The underside of a 735 g rolling toy robot closes its base and carries its running gear; from a floor point at mid-width (front −y), the base's skirt holds the plate's rim between 7.7 and 9.45 mm up. It must carry two gearboxes on feet at (±39, −5.5) and (±39, 35.5), 16 mm up, with 35 mm tyres passing at (±55.3, 15), 11 × 10 mm rollers on 2 mm pins at (±60, −44), 8 mm cube switches centred at (±42, −51.9, 14.7), with stops for the toe tabs that press them, whose backs stand at y = −62.9 and may move 2 mm, a 28 mm speaker at (0, 38.5) and a slide switch at (−48, −22, 17.4). Four AA cells lie crosswise about y = −20 against sprung contacts that reach up to 4.3 mm from the end walls, behind a door with two 7 mm hooks at (±13, −58.2), which slide 2.8 mm forward over the plate, and an M3 screw at y = 16; a reversed cell must close no circuit, the robot must not tip back, and 100,000 are made yearly.

So many seats at fixed places call for one moulding, in ABS, 1.6 mm thick.

The cell bay is 56.6 mm long inside, with its roof 24.2 mm above the floor. At each plus end two ribs stand 6.4 mm apart and 4.6 mm out from the end wall. A plus pip passes between them, but the flat end of a reversed cell stops 0.3 mm short of the contact. Plus and minus are moulded over each cell.

The bay also stiffens the plate: keels run from it to the front and rear rim, and cross ribs run out past the gearbox feet and the rollers.

Posts carry the gearboxes, speaker clamp and slide switch. The toe switches snap under hooks, with windows below them so that the hooks need no slide. Nineteen 2 mm holes let the sound out.

Two skids at y = 46 stand 3.5 mm above the floor. If the front lifts 6 mm about the axle they drop 3.2 mm, so the robot soon rests on them.

The model, in FreeCAD:

```python
"""Bottom plate."""

import math
import FreeCAD as App
import Part
from FreeCAD import Vector

FRONT, REAR = -1, 1  # the two sides of a seam, along y
LEFT, RIGHT = 1, -1  # the robot's own sides, along x
WALL = 2  # of the shells
THIN = 1.6  # inner mouldings
BASE_PLAN = {FRONT: (81, 42, 46, 35), REAR: (81, 57, 35, 22)}
TOE_NOTCH_R = 23
SCREW_L = 8
PILOT_D = 2.1
PILOT_DEPTH = 7.2
BOSS_D = 5.4
PIN_DRAFT = 0.6
TOE_Z = 14.7
TOE_Y = -64.5
TOE_TRAVEL = 2
TOE_SPRING = dict(wire=0.35, outer=5.4, active_coils=6, free_length=10, fitted_length=7)
TOE_SWITCH = 8
PLATE_Z, PLATE_GAP = 7.8, 0.3
PLATE_TOP = PLATE_Z + THIN
KEEL_X, KEEL_Y, KEEL_TOP, CROSS_RIB_END, CROSS_RIB_H = {FRONT: 26.4, REAR: 30.2}, {FRONT: 72, REAR: 53}, 21.4, 73, 5.5
CELL_Z = 16.8
CELL_PITCH = 15.5
BAY_Y = -20
BAY_HALF = 28.3
BAY_TOP = 24.2
CELL_Y = [BAY_Y + (k - 1.5) * CELL_PITCH for k in range(4)]
MINUS_STOP, PLUS_STOP, PIP_GAP, PLUS_RIB_W = 2.35, 4.6, 6.4, 3.3  # from the end wall; a free tongue reaches 4.3, so a cell the wrong way round touches none
POLE_MARK_X, POLE_MARK, POLE_MARK_DEPTH = 17, (6, 1.2), 0.4
RAIL_STEM = 0.75
TAG_W = 3.4
DOOR_Y = (-58.2, 22)
DOOR_SCREW_Y = 16
DOOR_HOOK_X = 13
DOOR_HOOK_W = 7
DOOR_SLIDE = 2.8
DOOR_SCREW_NECK = (2.2, 6.5)
INSERT_D, INSERT_L, INSERT_BOSS_D, INSERT_SEAT, DOOR_SLOT = 4, 4, 7.6, 1, 3.4
INSERT_Z = PLATE_Z - THIN + DOOR_SCREW_NECK[1]
PIN_EYE = 1.98  # the knurl stands 0.1 proud all round and does the holding; it is drawn plain
CASTOR_AT, CASTOR_D, CASTOR_W, CASTOR_CHEEK = (60, -44), 11, 10, 3.2
SKID_AT, SKID_D, SKID_Z = (42, 46), 8, 3.5  # the tyres stay down while the rollers climb a step of 6
END_PLAY = 0.2
CASE_H = 14
FOOT_X = -1.5
FOOT_SCREW_Y = 20.5
HOOK_W, HOOK_T, HOOK_BARB, HOOK_PLAY = 5, 1.4, 0.6, 0.2
DRIVE_X = 32
AXLE_Y = 15
TYRE_D = 35
WHEEL_Z = 19.8
WHEEL_W = 7
CLAMP_SPAN = 37
CLAMP_PAD = 3
SPEAKER_Y, SPEAKER_D, SPEAKER_T, SOUND_RINGS, SOUND_HOLE_D = 38.5, 28, 4, ((0, 1), (4.5, 6), (9, 12)), 2
SPEAKER_PAD_T = 2
PAD_SQUEEZE = 0.6
SPEAKER_CLAMP = SPEAKER_T + SPEAKER_PAD_T - PAD_SQUEEZE + CLAMP_PAD
SWITCH_AT = (-48, -22, 17.4)
SWITCH_SPAN = 19
SWITCH_KNOB = 3
SWITCH_TRAVEL = 3


def slope(degrees):
    return math.tan(math.radians(degrees))


def polar(radius, degrees, centre=(0, 0)):
    return centre[0] + radius * math.cos(math.radians(degrees)), centre[1] + radius * math.sin(math.radians(degrees))


def line(a, b):
    return Part.LineSegment(a, b).toShape()


def arc(a, b, c):
    return Part.Arc(a, b, c).toShape()


def polygon(points, z):
    """A closed level wire through these points."""
    corners = [Vector(x, y, z) for x, y in points]
    return Part.makePolygon(corners + corners[:1])


def rectangle(width, height, centre, z, corner=0.0):
    x, y = centre
    if not corner:
        return polygon([(x + i * width / 2, y + k * height / 2) for i, k in ((-1, -1), (1, -1), (1, 1), (-1, 1))], z)
    arcs = []
    for n, (i, k) in enumerate(((1, 1), (-1, 1), (-1, -1), (1, -1))):
        middle = (x + i * (width / 2 - corner), y + k * (height / 2 - corner))
        arcs.append([Vector(*polar(corner, 90 * n + turn, middle), z) for turn in (0, 45, 90)])
    edges = []
    for this, following in zip(arcs, arcs[1:] + arcs[:1]):
        edges += [arc(*this), line(this[2], following[0])]
    return Part.Wire(edges)


def lofted(sections):
    return Part.makeLoft(sections, True, True)


def drafted(width, height, centre, z, rise, draft=1.0, corner=0.0):
    """A rectangle raised from z; it narrows as it rises, or widens if the draft is negative."""
    grow = -abs(rise) * slope(draft)
    return lofted([
        rectangle(width, height, centre, z, corner),
        rectangle(width + 2 * grow, height + 2 * grow, centre, z + rise, corner + grow if corner else 0),
    ])


def turned(profile, centre):
    """A profile of (radius, height) points turned about the upright axis through the centre."""
    points = [Vector(r, 0, h) for r, h in profile]
    solid = Part.Face(Part.makePolygon(points + points[:1])).revolve(Vector(0, 0, 0), Vector(0, 0, 1), 360)
    return solid.translated(centre)


def both_sides(*solids):
    return [copy for solid in solids for copy in (solid, solid.mirror(Vector(0, 0, 0), Vector(1, 0, 0)))]


def slab(x, y, z):
    """A block between these pairs of coordinates."""
    return Part.makeBox(*(abs(b - a) for a, b in (x, y, z)), Vector(min(x), min(y), min(z)))


def wall(x, y, z, draft=PIN_DRAFT):
    """A rib between these pairs of coordinates that narrows from the first z to the second."""
    return drafted(abs(x[1] - x[0]), abs(y[1] - y[0]), (sum(x) / 2, sum(y) / 2), z[0], z[1] - z[0], draft)


def post(joint, diameter=BOSS_D, foot=PLATE_Z + 0.5):
    """A round post of that diameter at the joint; it widens toward its foot."""
    height = joint.z - foot
    return Part.makeCone(diameter / 2 + height * slope(PIN_DRAFT), diameter / 2, height, Vector(joint.x, joint.y, foot))


def pilot(joint, depth=PILOT_DEPTH):
    """The hole in which the screw cuts its thread, with a lead-in."""
    mouth = PILOT_D / 2 + PILOT_DEPTH / 2 * slope(PIN_DRAFT)
    return turned([(0, 0.1), (PILOT_D / 2 + 0.4, 0.1), (mouth, -0.3), (mouth - depth * slope(PIN_DRAFT), -depth), (0, -depth)], joint)


def speaker_joints():
    return [Vector(hand * CLAMP_SPAN / 2, SPEAKER_Y, PLATE_TOP + SPEAKER_CLAMP) for hand in (LEFT, RIGHT)]


def switch_joints():
    x, y, z = SWITCH_AT
    return [Vector(x, y + side * SWITCH_SPAN / 2, z) for side in (FRONT, REAR)]


def foot_joints():
    return [Vector(hand * (DRIVE_X + CASE_H / 2), AXLE_Y + side * FOOT_SCREW_Y, TYRE_D / 2 + FOOT_X) for hand in (LEFT, RIGHT) for side in (FRONT, REAR)]


def flank_angle(plan):
    """How far the straight flank of a plan turns in from the seam."""
    width, x, y, radius = plan
    return math.degrees(math.acos(radius / math.hypot(width - x, y)) - math.atan2(y, width - x))


def base_section(side, z, inset):
    """A level section of half the base: flank, round corner, then a hollow between the toes or a straight back."""
    plan = BASE_PLAN[side]
    width, x, y, radius = plan
    notch = TOE_NOTCH_R if side == FRONT else 0
    flank = flank_angle(plan)
    last = 180 - math.degrees(math.acos(x / (radius + notch))) if notch else 90
    start, middle, end = (polar(radius - inset, a, (x, y)) for a in (flank, (flank + last) / 2, last))
    seam = (start[0] + start[1] * slope(flank), 0)
    right, left = ([Vector(hand * u, side * v, z) for u, v in (seam, start, middle, end)] for hand in (LEFT, RIGHT))
    if notch:
        hollow = Vector(0, side * (y + math.sqrt((radius + notch) ** 2 - x ** 2) - notch - inset), z)
        back = arc(right[3], hollow, left[3])
    else:
        back = line(right[3], left[3])
    return Part.Face(Part.Wire([
        line(left[1], left[0]),
        line(left[0], right[0]),
        line(right[0], right[1]),
        arc(*right[1:]),
        back,
        arc(left[3], left[2], left[1]),
    ]))


def snap_hooks(width, root, top):
    """Two hooks that stand on z = root, at either side of a part of that width, and catch over its top."""
    inner, barb, catch = width / 2 + 0.1, width / 2 - HOOK_BARB, top + HOOK_PLAY
    side = [(inner, root), (inner + HOOK_T, root), (inner + HOOK_T - 0.2, catch + 2), (inner, catch + 2), (barb, catch + 0.5), (barb, catch), (inner, catch)]
    points = [Vector(x, -HOOK_W / 2, z) for x, z in side]
    hook = Part.Face(Part.makePolygon(points + points[:1])).extrude(Vector(0, HOOK_W, 0))
    return both_sides(hook.common(wall((0, width), (-HOOK_W / 2, HOOK_W / 2), (root, catch + 2))))


def hook_windows(seat, width, top):
    """Through the floor under that seat and up to the barbs, so that the hooks are moulded without slides."""
    window = drafted(2.2, HOOK_W, (width / 2 - 1, 0), top + HOOK_PLAY, -top - HOOK_PLAY - THIN, -0.55)
    return [copy.translated(seat) for copy in both_sides(window)]


def bay_room(grow):
    """The inside of the cell bay, or with grow its outside; it narrows upward."""
    return drafted(2 * (BAY_HALF + grow), 4 * CELL_PITCH + 2 * grow, (0, BAY_Y), BAY_TOP + grow, PLATE_Z - BAY_TOP - grow, -0.55, grow)


def contact_rails(hand):
    """T-shaped rails at one end of the bay, behind which the contacts slide in. A cell's minus end stops on them before its tongue takes a set."""
    rails = []
    for k in (0, 2, 4) if hand == LEFT else (0, 1, 3, 4):
        y = BAY_Y + (k - 2) * CELL_PITCH
        sections = []
        for z in (BAY_TOP, PLATE_Z + 0.4):
            lean = (BAY_TOP - z) * slope(0.55)
            stem, head = RAIL_STEM - lean, RAIL_STEM + 1.2 - lean
            tee = [(BAY_HALF + 1 - lean, stem), (BAY_HALF - 1 - lean, stem), (BAY_HALF - 1 - lean, head), (BAY_HALF - MINUS_STOP + lean, head)]
            tee += [(x, -v) for x, v in reversed(tee)]
            sections.append(polygon([(hand * x, y + v) for x, v in tee], z))
        rails.append(lofted(sections))
    return rails


def plus_way(k):
    """The cells lie head to tail; the first has its plus toward +x."""
    return (LEFT, RIGHT)[k % 2]


def plus_ribs(k):
    """Two ribs at the plus end of cell k, between which only its pip reaches the tongue. Their ends slope, and lead the cell in."""
    ribs = []
    for side in (FRONT, REAR):
        sections = []
        for z, reach in ((BAY_TOP, PLUS_STOP), (CELL_Z - 1, PLUS_STOP), (CELL_Z - 4, MINUS_STOP)):
            lean = (BAY_TOP - z) * slope(0.55)
            centre = plus_way(k) * (BAY_HALF - (reach + 1) / 2), CELL_Y[k] + side * (PIP_GAP + PLUS_RIB_W) / 2
            sections.append(rectangle(reach - 1 - 2 * lean, PLUS_RIB_W - 2 * lean, centre, z))
        ribs.append(lofted(sections))
    return ribs


CHEEK_X = CASTOR_W / 2 + END_PLAY + CASTOR_CHEEK
TOE_SWITCH_Y = TOE_Y + THIN + TOE_SPRING["fitted_length"]
TOE_SEATS = [Vector(hand * BASE_PLAN[FRONT][1], TOE_SWITCH_Y + TOE_SWITCH / 2, PLATE_TOP) for hand in (LEFT, RIGHT)]
TOE_SEAT_TOP = TOE_Z + TOE_SWITCH / 2 - PLATE_TOP


def switch_seat(seat):
    """A toe switch lies on two sills, between four stops, under two hooks; the front stops also end the tab's travel."""
    half, height = TOE_SWITCH / 2, TOE_SEAT_TOP - 2
    reach = half + TOE_SPRING["fitted_length"] - TOE_TRAVEL + 0.05
    stops = [wall((half - 1, half + THIN), y, (-0.5, height)) for y in ((-reach, -half - 0.05), (half + 0.05, half + THIN + 0.4))]
    sills = [wall((-half, half), (side * (half - 1.1), side * (half + 0.5)), (-0.5, TOE_SEAT_TOP - TOE_SWITCH)) for side in (FRONT, REAR)]
    return [solid.translated(seat) for solid in (*both_sides(*stops), *sills, *snap_hooks(TOE_SWITCH, -0.5, TOE_SEAT_TOP))]


def switch_windows():
    return [window for seat in TOE_SEATS for window in hook_windows(seat, TOE_SWITCH, TOE_SEAT_TOP)]


def plate_ribs():
    """Keels carry the cell bay on to the sill; cross ribs pass the feet and the rollers."""
    def rib(foot, crest, top):
        return lofted([rectangle(abs(x1 - x0), abs(y1 - y0), ((x0 + x1) / 2, (y0 + y1) / 2), z) for z, ((x0, x1), (y0, y1)) in ((PLATE_TOP - 0.5, foot), (top, crest))])

    keels = []
    for side, run in ((FRONT, 3), (REAR, 12)):
        face, bay = KEEL_X[side], BAY_Y + side * (2 * CELL_PITCH + 0.5)
        keels.append(rib(((face - THIN, face), (bay, side * KEEL_Y[side])), ((face - THIN + 0.15, face - 0.15), (bay + side * 0.2, bay + side * run)), KEEL_TOP))
    rows = (CASTOR_AT[1] + CASTOR_D / 2 + 2, AXLE_Y - FOOT_SCREW_Y, AXLE_Y + FOOT_SCREW_Y)
    cross = [rib(((BAY_HALF + 1, CROSS_RIB_END), (y - 0.7, y + 0.7)), ((BAY_HALF + 1, CASTOR_AT[0] - 2), (y - 0.6, y + 0.6)), PLATE_TOP + CROSS_RIB_H) for y in rows]
    return both_sides(*keels, *cross)


def door_slot(grow, top):
    """The way of the door's screw, which hangs in its eye while the door slides."""
    near, far = DOOR_SCREW_Y, DOOR_SCREW_Y + DOOR_SLIDE
    sections = []
    for z in (top, PLATE_Z):
        r = DOOR_SLOT / 2 + grow + (top - z) * slope(PIN_DRAFT)
        a, b, c, d = Vector(r, near, z), Vector(r, far, z), Vector(-r, far, z), Vector(-r, near, z)
        sections.append(Part.Wire([line(a, b), arc(b, Vector(0, far + r, z), c), line(c, d), arc(d, Vector(0, near - r, z), a)]))
    return lofted(sections)


def door_screw_room():
    return [door_slot(0, INSERT_Z - INSERT_SEAT), Part.makeCylinder((DOOR_SLOT - 0.2) / 2, INSERT_Z - PLATE_Z, Vector(0, DOOR_SCREW_Y, PLATE_Z))]


def plate_windows():
    """Sound holes; windows for the switch's knob, gearboxes, wheels, rollers and the door's hooks."""
    holes = [
        Part.makeCylinder(SOUND_HOLE_D / 2, THIN, Vector(*polar(radius, 360 * k / count, (0, SPEAKER_Y)), PLATE_Z))
        for radius, count in SOUND_RINGS for k in range(count)
    ]
    outlines = [rectangle(SWITCH_KNOB + 0.8, SWITCH_KNOB + SWITCH_TRAVEL + 1, SWITCH_AT[:2], PLATE_Z, 0.4)]
    for hand in (LEFT, RIGHT):
        outlines += [
            rectangle(CASE_H + THIN + 0.4, 20.4, (hand * (DRIVE_X + (CASE_H + THIN) / 2), AXLE_Y), PLATE_Z, 0.5),
            rectangle(WHEEL_W + 2.4, TYRE_D - 1, (hand * (DRIVE_X + WHEEL_Z + WHEEL_W / 2), AXLE_Y), PLATE_Z, 1),
            rectangle(CASTOR_W + 2 * END_PLAY, CASTOR_D + 0.6, (hand * CASTOR_AT[0], CASTOR_AT[1]), PLATE_Z),
            rectangle(DOOR_HOOK_W + 0.4, DOOR_SLIDE + THIN + 0.5, (hand * DOOR_HOOK_X, DOOR_Y[0] + (DOOR_SLIDE + THIN) / 2 + 0.05), PLATE_Z),
        ]
    return holes + [Part.Face(outline).extrude(Vector(0, 0, THIN)) for outline in outlines]


def pole_marks():
    """Plus and minus over each cell."""
    length, width = POLE_MARK
    marks = []
    for k, y in enumerate(CELL_Y):
        outlines = [rectangle(width, length, (hand * POLE_MARK_X, y), BAY_TOP) for hand in (LEFT, RIGHT)]
        outlines.append(rectangle(length, width, (plus_way(k) * POLE_MARK_X, y), BAY_TOP))
        marks += [Part.Face(outline).extrude(Vector(0, 0, POLE_MARK_DEPTH)) for outline in outlines]
    return marks


def make_bottom_plate():
    castor_x, castor_y = CASTOR_AT
    front, rear = (base_section(side, PLATE_Z, WALL + PLATE_GAP).extrude(Vector(0, 0, THIN)) for side in (FRONT, REAR))
    plate = front.fuse(rear).removeSplitter()
    plate = plate.fuse(bay_room(THIN)).removeSplitter()
    plate = plate.fuse([post(joint) for joint in foot_joints()]).removeSplitter()
    plate = plate.fuse([door_slot(THIN - 0.2, INSERT_Z + 0.2), post(Vector(0, DOOR_SCREW_Y, INSERT_Z + INSERT_L), INSERT_BOSS_D, PLATE_Z)]).removeSplitter()
    plate = plate.fuse([post(joint) for joint in (*speaker_joints(), *switch_joints())]).removeSplitter()
    seat = SPEAKER_D / 2 + 0.1
    plate = plate.fuse(turned([(seat, -1), (seat + 1.2, -1), (seat + 1.2, 2), (seat + 0.3, 2), (seat, 1.5)], Vector(0, SPEAKER_Y, PLATE_TOP))).removeSplitter()
    plate = plate.fuse([*(solid for toe_seat in TOE_SEATS for solid in switch_seat(toe_seat)), *plate_ribs()]).removeSplitter()
    plate = plate.cut(switch_windows()).removeSplitter()

    skid = Part.makeCone(SKID_D / 2 - 1.5, SKID_D / 2, PLATE_Z - SKID_Z, Vector(*SKID_AT, SKID_Z))
    hollow = Part.makeCone(SKID_D / 2 - 2.7, SKID_D / 2 - 1.3, PLATE_TOP - SKID_Z - THIN, Vector(*SKID_AT, SKID_Z + THIN))
    plate = plate.fuse(both_sides(skid)).removeSplitter()
    plate = plate.cut(both_sides(hollow)).removeSplitter()

    cheeks, eyes = [], []
    for hand in (LEFT, RIGHT):  # cheeks for the rollers' pins
        for way in (1, -1):
            middle = hand * castor_x + way * (CHEEK_X - CASTOR_CHEEK / 2)
            cheeks.append(lofted([rectangle(thick, length, (middle, castor_y), z) for z, thick, length in ((PLATE_Z, CASTOR_CHEEK, 9), (CASTOR_D / 2 - 2.6, CASTOR_CHEEK - 0.2, 4))]))
        eyes.append(Part.makeCylinder(PIN_EYE / 2, 2 * CHEEK_X, Vector(hand * castor_x - CHEEK_X, castor_y, CASTOR_D / 2), Vector(1, 0, 0)))
    plate = plate.fuse(cheeks).removeSplitter()
    plate = plate.cut(eyes).removeSplitter()

    plate = plate.cut(bay_room(0)).removeSplitter()
    plate = plate.fuse([*contact_rails(LEFT), *contact_rails(RIGHT), *(rib for k in range(len(CELL_Y)) for rib in plus_ribs(k))]).removeSplitter()
    plate = plate.cut(pole_marks()).removeSplitter()
    plate = plate.fuse([wall((-18, 18), (y - 0.9, y + 0.9), (BAY_TOP, CELL_Z + 3)) for y in (BAY_Y - CELL_PITCH, BAY_Y, BAY_Y + CELL_PITCH)]).removeSplitter()
    plate = plate.cut(plate_windows()).removeSplitter()
    plate = plate.cut([slab((-BAY_HALF, 1 - BAY_HALF), (y - TAG_W / 2 - 0.3, y + TAG_W / 2 + 0.3), (BAY_TOP - 1, BAY_TOP + 3)) for y in (CELL_Y[0], CELL_Y[-1])]).removeSplitter()
    plate = plate.cut([*(pilot(joint) for joint in (*foot_joints(), *speaker_joints())), *(pilot(joint, SCREW_L + 0.2) for joint in switch_joints())]).removeSplitter()
    plate = plate.cut([*door_screw_room(), Part.makeCylinder(INSERT_D / 2, INSERT_L, Vector(0, DOOR_SCREW_Y, INSERT_Z))]).removeSplitter()
    return plate


result = make_bottom_plate()
Part.show(result)
```
